The tower of an indoor robot has an opening round its top front corner, on the robot's left, so that a hand can get to the aerial lead. Design the cover that shuts it, 150 a year. From the corner the opening runs 131 mm along the front and 130 mm along the side, and it is 158.5 mm high, up to the underside of the roof. The walls are 1.5 mm thick, and the corner has an outside radius of 5 mm. Behind the front face, touching the back of the wall line, is a steel rail with M5 threads 30 and 90 mm from the corner and 15 mm below the roof. There is nothing to screw to on the side. The cover must lie flush, and people handle it with bare hands in plaster dust.

With threads on the front only, the side has to hold itself. I make the cover from one sheet bent once round the corner, so the bend stiffens both legs and two screws are enough. There is no joint at the corner to let dust in.

The sheet is 1.5 mm DC01, the thickness of the wall: it lies against the rail and comes out flush. The outside bend radius is 5 mm, to carry the tower's edge through. The legs are 130 and 129 mm and the height is 157.5 mm, which leaves a 1 mm seam at both sides and below, room for paint and for a bend line that is slightly out of place. It doesn't help with the angle: one degree puts the side's free edge about 2.2 mm in or out of the wall, and no screw draws it back. So each cover is held against a square before painting, and corrected by hand until that edge is within 0.5 mm.

Two 5.5 mm holes take the M5 screws. The piece is laser cut, bent and powder coated, and small enough to tumble, which takes the sharpness off its edges.

CAD program (build123d, mm):

```python
"""Aerial cover, where it sits on the robot.

The origin is on the ground in the robot's middle; the front is -x, the left is -y, and z is up.
The tower's corner is at x = -51, y = -370, and the underside of the roof at z = 1698.5.
"""

import math
from build123d import *

SIDE = 370
SKIN = 1.5
ROOF = 1700
TOWER_X = -51
AERIAL_X, AERIAL_Y, AERIAL_Z = 78, -240, 1541
TUBE = 30
CLEAR = {3: 3.4, 4: 4.5, 5: 5.5, 6: 6.6, 8: 9, 10: 11, 12: 13.5}
CUT = Mode.SUBTRACT
ORIGIN = [(0, 0)]
X, Y, Z = Vector(1, 0, 0), Vector(0, 1, 0), Vector(0, 0, 1)


def across(axis, at):
    """The sketch plane square to an axis; it takes the other two coordinates in their usual order."""
    return {"x": Plane.YZ.offset(at), "y": Plane.XZ.offset(-at), "z": Plane.XY.offset(at)}[axis]


def pull(sketch, axis, span, mode):
    extrude(sketch.sketch, span[1] - span[0], dir={"x": X, "y": Y, "z": Z}[axis], mode=mode)


def prism(corners, axis, span, mode=Mode.ADD):
    """An outline, extruded. A corner's third number is its radius."""
    with BuildSketch(across(axis, span[0])) as outline:
        Polygon(*[c[:2] for c in corners], align=None)
        for c in corners:
            if len(c) > 2 and c[2]:
                fillet(outline.vertices().sort_by_distance((*c[:2], 0))[0], c[2])
    pull(outline, axis, span, mode)


def rod(d, axis, span, at=ORIGIN, mode=Mode.ADD):
    with BuildSketch(across(axis, span[0])) as circles:
        with Locations(*at):
            Circle(d / 2)
    pull(circles, axis, span, mode)


def bore(d, axis, span, at=ORIGIN):
    rod(d, axis, span, at, CUT)


def fold(path, t, axis, span, mode=Mode.ADD):
    """Bent sheet: path is one skin, with the radius of each bend, and the metal lies on its left."""
    points = [Vector(*c[:2]) for c in path]
    lefts = [Z.cross(b - a).normalized() for a, b in zip(points, points[1:])]
    other = []
    for c, p, a, b in zip(path, points, lefts[:1] + lefts, lefts + lefts[-1:]):
        q = p + (a + b) * (t / (1 + a.dot(b)))
        other.append((q.X, q.Y, c[2] - math.copysign(t, a.cross(b).Z) if len(c) > 2 else 0))
    prism([*path, *other[::-1]], axis, span, mode)


ROOF_EDGE = ROOF - SKIN
EDGE_R = 5  # the tower's front edge
AERIAL_SCREWS = [(y, ROOF_EDGE - TUBE / 2) for y in (-340, -280)]

with BuildPart() as cover:
    fold([(TOWER_X, AERIAL_Y), (TOWER_X, -SIDE, EDGE_R), (AERIAL_X, -SIDE)], SKIN, "z", (AERIAL_Z, ROOF_EDGE))
    bore(CLEAR[5], "x", (TOWER_X, TOWER_X + SKIN), AERIAL_SCREWS)

result = cover.part
```
